- Carries one bearing of a robot wheel, at the wheel's side.
- Datum: wheel axle; x toward the robot's end, y up; z = 0 is the module body's flank, positive away from the wheel.
- Bearing: 6001, Ø28 × 8, between z = -3 and 5. Its outer ring has to stop toward the wheel.
- Body flank: M5 at (-28, 52) and (-28, 90), M4 at (3, 54), Ø6 dowels at (-28, 71) and (35, 44). The body's front apron begins at x = 42. Its back, at x = -40, lies on the frame's cross beam.
- Wheel: its face is at z = -2, with a recess Ø52 down to z = -5.5.
- Belt pulley parts begin at z = 6.7.
- Gearmotor: Ø38 at (26.1, 71.8), shifting 1 mm either way on the line through the axle. Its plate shifts with it, and takes the flank where x > -15 and y > 63 and within a Ø40 round about the gearmotor's axis.
- Floor: y = -45.
- Load: up to 830 N on the bearing, mostly upward.
- 400 a year.

The bearing is 8 mm wide, but only 5 mm of plate fits comfortably between the flank and the pulley. So the cheek is a 5 mm plate with a boss Ø34 that stands 4.5 mm toward the wheel and enters its recess, 1 mm clear of the recess's floor. The Ø28 seat runs through plate and boss and ends on a lip 1.5 mm thick with a Ø24.5 opening. The lip stops the outer ring on the wheel's side.

It is milled from 6061-T6, because the seat and the two dowel holes have to agree. The dowels locate the cheek, and two M5 fasteners and a countersunk M4 screw clamp it.

The outline goes round its neighbours. An arm at the back carries both M5 holes and stays at least 2.6 mm from the motor plate. A 22 mm radius clears the gearmotor by 2 mm and its plate's round end by 1 mm as they shift. The lower edge is a 38 mm arc about the axle, 7 mm above the floor.

Besides the bearing's seat, the cheek has only the five holes for its dowels and fasteners. No neighbour needs another, and each would be one more to drill.

The part in OpenSCAD (millimetres):

```openscad
// Cheek right. z = 0 is the face that lies on the housing; the boss stands toward the wheel.

$fn = 96;
EPS = 0.01;

LENGTH = 640;
WHEELBASE = 548;
DOWEL_PLAY = 0.03;
BEARING_D = 28;  // 6001-2RS C3; its outer ring is a push fit, J7
BEARING_W = 8;
CHEEK_T = 5;
CHEEK_R = 38;
CHEEK_TOP = 100;
CHEEK_ARM = -18;
CHEEK_SHELF = 61;
CHEEK_HORN = 54;
CHEEK_FILLET = 5.5;
BOSS_D = 34;
BOSS_H = 4.5;
BEARING_LIP_D = 24.5;
FRONT = (LENGTH - WHEELBASE) / 2;
APRON_T = 4;
APRON_BOTTOM = 24;
CRADLE_R = 20;
POSTS = [[-28, 52], [-28, 90]];
CHEEK_SCREW = [3, 54];
CHEEK_DOWELS = [[-28, 71], [35, 44]];
CHEEK_DOWEL_D = 6;
PLATE_SLIDE = 2;
DOWEL_LEAD = 0.4;
BELT_CENTRES = 76.44;
BELT_LEAN = 20;
MOTOR = BELT_CENTRES * [sin(BELT_LEAN), cos(BELT_LEAN)];
CLEAR_M4 = 4.5;
CLEAR_M5 = 5.5;
SUNK_M4 = 9;  // countersink for ISO 10642


function polar(r, angle) = r * [cos(angle), sin(angle)];

// Where a line from the point touches the circle.
function tangent(point, centre, r, side) =
    let (d = point - centre)
    centre + polar(r, atan2(d.y, d.x) + side * acos(r / norm(d)));

function arc(centre, r, start, end, steps = 24) =
    [for (i = [0:steps]) centre + polar(r, start + (end - start) * i / steps)];

// Holes and countersinks go down from z = 0.
module hole(d, depth) {
    translate([0, 0, -depth])
        cylinder(d = d, h = depth + EPS);
}

module countersink(d) {
    translate([0, 0, -d / 2])
        cylinder(r1 = 0, r2 = d / 2 + EPS, h = d / 2 + EPS);
}

module sunk_hole(clear, sunk, depth) {
    hole(clear, depth);
    countersink(sunk);
}

module cheek_outline() {
    nose = [FRONT - APRON_T - 0.1, APRON_BOTTOM];
    r = CHEEK_FILLET;
    difference() {
        union() {
            polygon(concat(
                [
                    [-CHEEK_R, 0],
                    tangent(nose, [0, 0], CHEEK_R, -1),
                    nose,
                    [nose.x, CHEEK_HORN],
                    [MOTOR.x, CHEEK_HORN],
                    [MOTOR.x, CHEEK_SHELF]
                ],
                arc([CHEEK_ARM + r, CHEEK_SHELF + r], r, 270, 180),
                arc([CHEEK_ARM - r, CHEEK_TOP - r], r, 0, 90),
                arc([-CHEEK_R + r, CHEEK_TOP - r], r, 90, 180)
            ));
            circle(CHEEK_R, $fn = 192);
        }
        translate(MOTOR)
            circle(CRADLE_R + PLATE_SLIDE, $fn = 192);
    }
}

module cheek() {
    difference() {
        union() {
            linear_extrude(CHEEK_T)
                cheek_outline();
            translate([0, 0, -BOSS_H])
                cylinder(d = BOSS_D, h = BOSS_H + 1);
        }
        translate([0, 0, CHEEK_T]) {
            hole(BEARING_D, BEARING_W);
            hole(BEARING_LIP_D, CHEEK_T + BOSS_H + EPS);
            countersink(BEARING_D + 0.8);
            for (p = POSTS)
                translate(p)
                    hole(CLEAR_M5, CHEEK_T + EPS);
            for (p = CHEEK_DOWELS)
                translate(p)
                    hole(CHEEK_DOWEL_D + DOWEL_PLAY, CHEEK_T + EPS);
            translate(CHEEK_SCREW)
                sunk_hole(CLEAR_M4, SUNK_M4, CHEEK_T + EPS);
        }
        for (p = CHEEK_DOWELS)
            translate(p)
                mirror([0, 0, 1])
                    countersink(CHEEK_DOWEL_D + 2 * DOWEL_LEAD);
    }
}

cheek();
```
